- Holds a 52 kg robot in a vacuum chamber's floor: vacuum above, air below. Datum: floor face z = 0, robot axis.
- Floor: 260 mm hole; eight M8 threads on 300 mm from −3.5°; two 5 mm dowels, 5.5 proud, at 19° and 199° on that circle.
- Above: a collar of 195.9 mm seats at z = 19. Its eight M5 threads on 177 mm, from 22.5°, are reached from below.
- Below: a frame ring of 252 mm seats at z = −4, with M5 fasteners at eight places on 239 mm from 22.5° and 5 mm dowels at 90° and 270°.
- A 160 mm lift flange rises through the middle. The carriage under it, within 180 mm, must meet metal at z = −1.
- Lift buffer: rubber, 20 mm, 12 high, M4 stud, base at (0, −95, 3). It is squeezed to 8 as metal meets, and bulges to 27.
- Air lifts with 5.9 kN. Hoisting is by M10 eyes.
- 80 °C bake; 150 a year.

Nearly everything is round about one axis, so I turn it from 6061-T6 and drill it afterwards. The rim is 320 mm across and 10 thick. Eight bolts share 5.9 − 0.5 = 5.4 kN, about 0.7 kN each.

The floor seal faces down, where an O-ring would drop out of a plain groove. A dovetail 4.1 mm deep holds the 5.3 mm cord and squeezes it by 23 %. A round pocket breaks into the groove, to vent it and to let a pick in. The collar's O-ring lies outside its screws, so their holes stay on the air side.

Every second floor hole is tapped M10: it passes an M8 bolt and also takes a lifting eye. A standard eye's shank is 17 mm long and would stand 7 mm out below, which keeps the flange off the floor, so each eye goes in over a steel ring 8 mm thick. The dowel holes have 2 mm vents right through, and one is a slot, so the dowels' distance may vary.

The bore of 164 mm clears the lift flange by 2 mm all round. A 190 mm recess, 3 deep, forms the metal stop.

The buffer's pocket is 28 mm across. Squeezed from 12 to 8 mm, the rubber swells to 20 × √(12/8) = 24.5 mm on average and about 27 in the middle. A pocket of 23 mm would be full after 3 mm, and the buffer would jam before metal meets. At 28 mm the pocket just opens into the bore, which does no harm: both are on the air side, and the rubber stays 95 − 13.5 − 80 = 1.5 mm off the lift flange. The carriage's notch opposite must take the same bulge, so I ask the carriage's designer to widen it from 24 to 29 mm, front to back, centred on the buffer.

The model, in CadQuery:

```python
"""Flange. z = 0 lies on the chamber floor."""

import math
import cadquery as cq

LIFT_STROKE = 130  # one fork pitch and the pick stroke
OVERTRAVEL, BUFFER_SQUEEZE = 1, (1.5, 4)  # of the lift, up to its buffers; then down and up until metal meets in the can
FLANGE_D, FLANGE_Z = 320, (465, 475)
FLANGE_CIRCLE, FLANGE_HOLES, FLANGE_HOLE, FLANGE_START = 300, 8, 9, -3.5
FLANGE_BORE, FLANGE_UNDER, CHAMBER_DOWEL_DEPTH = 164, 461, 6
FLANGE_RECESS, COLLAR_SINK = 190, 11  # room for the carriage as it squeezes its buffer
EYE_THREAD = 10  # every second bolt hole passes an M8 bolt and is tapped for a lifting eye
CONE_D, CONE_TOP = 220, 487
CHAMBER_SEAL, DOVETAIL, DOVETAIL_VENT = (266, 5.3), (4.6, 4.1), 10  # O-ring on the chamber floor; mouth and depth of its 60 degree groove
COLLAR_D, COLLAR_Z = 196, (484, 521)
COLLAR_CIRCLE = 177
COLLAR_SEAL = (185, 2.5)
CAN_D = 254
RING_CIRCLE = 239
DOWEL, DOWEL_SEAT, DOWEL_DEPTH, DOWEL_VENT = (5, 16), 4.97, 10, 2  # ISO 2338; it is driven so deep into a hole reamed under size
TOP_BUFFER_Y = -95
TOP_BUFFER_SINK = 7
BUFFER_ROOM = 28  # the buffer bulges to 27 as metal meets; the pocket just opens into the bore
CARRIAGE_TOP = FLANGE_UNDER - 1 - OVERTRAVEL - LIFT_STROKE
SHAFT_PLAY = 0.02  # a shaft is so much under the bores on it
CLEARANCE = {1.6: 1.8, 2: 2.4, 3: 3.4, 4: 4.5, 5: 5.5, 6: 6.6}
COARSE = {1.6: 0.35, 2: 0.4, 3: 0.5, 4: 0.7, 5: 0.8, 6: 1, 10: 1.5}
COUNTERBORE = {2: 4.2, 3: 5.8, 4: 7.5, 5: 9.5, 6: 11}


def circle(d, count, start=0):
    return [(d / 2 * math.cos(a), d / 2 * math.sin(a)) for a in (math.radians(start + 360 * k / count) for k in range(count))]


def bearing_to(start, end):
    return math.degrees(math.atan2(end[1] - start[1], end[0] - start[0]))


def turned(profile, zero=0):
    """Revolves (diameter, height) about z. The height zero becomes z = 0."""
    points = [(d / 2, z - zero) for d, z in profile]
    return cq.Workplane("XZ").polyline(points).close().revolve(360, (0, 0), (0, 1))


def drill(points, z, d, depth):
    """Holes that run upwards from the height z."""
    return cq.Workplane("XY", origin=(0, 0, z)).pushPoints(points).circle(d / 2).extrude(depth)


def tap(points, z, m, depth):
    """A blind thread; its core hole runs two pitches further."""
    core, end = m - COARSE[m], depth + 2 * COARSE[m]
    hole = turned([(0, 0), (m, 0), (m, depth), (core, depth), (core, end), (0, end + 0.3 * core)]).val()
    return cq.Workplane("XY", origin=(0, 0, z)).pushPoints(points).eachpoint(lambda at: hole.moved(at), True)


def over_dowels(spots, depth, vented_to):
    """A hole and a slot from z = 0, which go over a pair of dowels whatever their distance strays. In the vacuum, both are vented."""
    d = DOWEL[0] + SHAFT_PLAY
    slot = cq.Workplane("XY").pushPoints(spots[1:]).slot2D(1 + d, d, bearing_to(*spots)).extrude(depth)
    return drill(spots[:1], 0, d, depth).union(slot).union(drill(spots, 0, DOWEL_VENT, vented_to))


def seal_groove(seal, z):
    """A groove in the face z that squeezes the O-ring by 22 %."""
    bore, cord = seal
    floor = z - 0.78 * cord
    return turned([(bore, z), (bore + 2.7 * cord, z), (bore + 2.7 * cord, floor), (bore, floor)])


RING_SCREWS = circle(RING_CIRCLE, 8, 22.5)
DOVETAIL_VENT_AT = circle(sum(CHAMBER_SEAL), 1, 112.5)[0]
COLLAR_SCREWS = circle(COLLAR_CIRCLE, 8, 22.5)
RING_DOWELS = circle(RING_CIRCLE, 2, 90)
FLANGE_BOLTS = circle(FLANGE_CIRCLE, FLANGE_HOLES, FLANGE_START)
CHAMBER_DOWELS = circle(FLANGE_CIRCLE, 2, FLANGE_START + 180 / FLANGE_HOLES)


def dovetail_section():
    (mouth, deep), middle, blunt = DOVETAIL, sum(CHAMBER_SEAL), 0.4
    floor = mouth + 2 * (deep - blunt) * math.tan(math.radians(30))
    flank = [(mouth, 0), (floor, deep - blunt), (floor, deep)]
    return [(middle + w, z) for w, z in flank] + [(middle - w, z) for w, z in flank[::-1]]


(z0, top), deep, roof = FLANGE_Z, DOVETAIL[1], CARRIAGE_TOP + LIFT_STROKE + OVERTRAVEL + BUFFER_SQUEEZE[1]
under = FLANGE_UNDER - z0
flange = (
    turned([(FLANGE_BORE, FLANGE_UNDER), (CAN_D, FLANGE_UNDER), (CAN_D, z0), (FLANGE_D - 1, z0), (FLANGE_D, z0 + 0.5), (FLANGE_D, top - 2),
            (FLANGE_D - 4, top), (CONE_D, top), (COLLAR_D + 4, CONE_TOP), (COLLAR_D, CONE_TOP), (COLLAR_D, COLLAR_Z[0]), (FLANGE_BORE, COLLAR_Z[0])], z0)
    .cut(drill([(0, 0)], under, FLANGE_RECESS, roof - FLANGE_UNDER))
    .cut(turned(dovetail_section()))
    .cut(drill([DOVETAIL_VENT_AT], 0, DOVETAIL_VENT, deep))  # the groove vents here, and a pick lifts the O-ring out
    .cut(seal_groove(COLLAR_SEAL, COLLAR_Z[0] - z0))
    .cut(drill(FLANGE_BOLTS[::2], 0, FLANGE_HOLE, top - z0))
    .cut(drill(FLANGE_BOLTS[1::2], 0, EYE_THREAD, top - z0))
    .cut(over_dowels(CHAMBER_DOWELS, CHAMBER_DOWEL_DEPTH, top - z0))
    .cut(drill(COLLAR_SCREWS, under, CLEARANCE[5], COLLAR_Z[0] - FLANGE_UNDER))
    .cut(drill(COLLAR_SCREWS, under, COUNTERBORE[5], COLLAR_SINK))
    .cut(tap(RING_SCREWS, under, 5, 9.2))
    .cut(drill(RING_DOWELS, under, DOWEL_SEAT, DOWEL_DEPTH))
    .cut(drill([(0, TOP_BUFFER_Y)], under, BUFFER_ROOM, TOP_BUFFER_SINK))
    .cut(tap([(0, TOP_BUFFER_Y)], under + TOP_BUFFER_SINK, 4, 8))
)

result = flange
```
